Each H-shaped stand of our belt conveyor has two foot tubes on the floor side, and we need the member that ties them together. Take its middle and its centre line as datum.

- **Foot tubes:** 30 mm wide and 50 mm high, 490 mm apart between centres. The tie meets them at half their height.
- **Brace lug:** a 4 mm plate, 25 mm long, stands on top of the tie, centred 204 mm from the middle. It lies between 8 and 12 mm to one side of the centre line.
- **Load:** the conveyor's weight goes down through the foot tubes. The tie keeps them parallel and takes the brace's push when the stand is pushed sideways.

The stand is anchored in a warm, dusty hall. Two go into each conveyor, which makes 80 a year.

This is a plain length of 30 x 30 x 2 square tube in S235, sawn to 460 mm, the clear distance between the foot tubes. It is welded in and powder coated with the stand.

The brace lug decides the width. With 3 mm corners, a 30 mm tube has a flat top reaching 12 mm to each side of the centre line, and the lug's outer face lies at exactly that distance. On a 25 mm tube with the same corners the flat would end at 9.5 mm, and part of the lug would hang over the rounding.

At half height, the tube leaves 10 mm of the foot tube's side free above and below, which gives room for a weld all round. The foot tubes close both ends, so a 5 mm vent in the middle of the underside lets hot air out during welding. Facing down, it collects no dust.

The model, in FreeCAD:

```python
"""Cross tube."""

import FreeCAD as App
import Part
from FreeCAD import Vector

TUBE_W = 30
TUBE_WALL = 2
TUBE_R = 3
COLUMN_X = 245
VENT_D = 5
X, Z = Vector(1, 0, 0), Vector(0, 0, 1)


def rounded_bar(width, height, radius, length):
    """A bar along x, centred on the origin, with its long edges rounded."""
    bar = Part.makeBox(length, width, height, Vector(-length / 2, -width / 2, -height / 2))
    long_edges = [e for e in bar.Edges if abs(e.tangentAt(e.FirstParameter).dot(X)) > 0.99]
    return bar.makeFillet(radius, long_edges)


def tube(width, height, wall, radius, length):
    outer = rounded_bar(width, height, radius, length)
    inner = rounded_bar(width - 2 * wall, height - 2 * wall, radius - wall, length)
    return outer.cut(inner)


part = tube(TUBE_W, TUBE_W, TUBE_WALL, TUBE_R, 2 * (COLUMN_X - TUBE_W / 2))

# vent for welding
vent = Part.makeCylinder(VENT_D / 2, 2 * TUBE_WALL, Vector(0, 0, -TUBE_W / 2 - TUBE_WALL / 2), Z)

result = part.cut(vent)
Part.show(result)
```
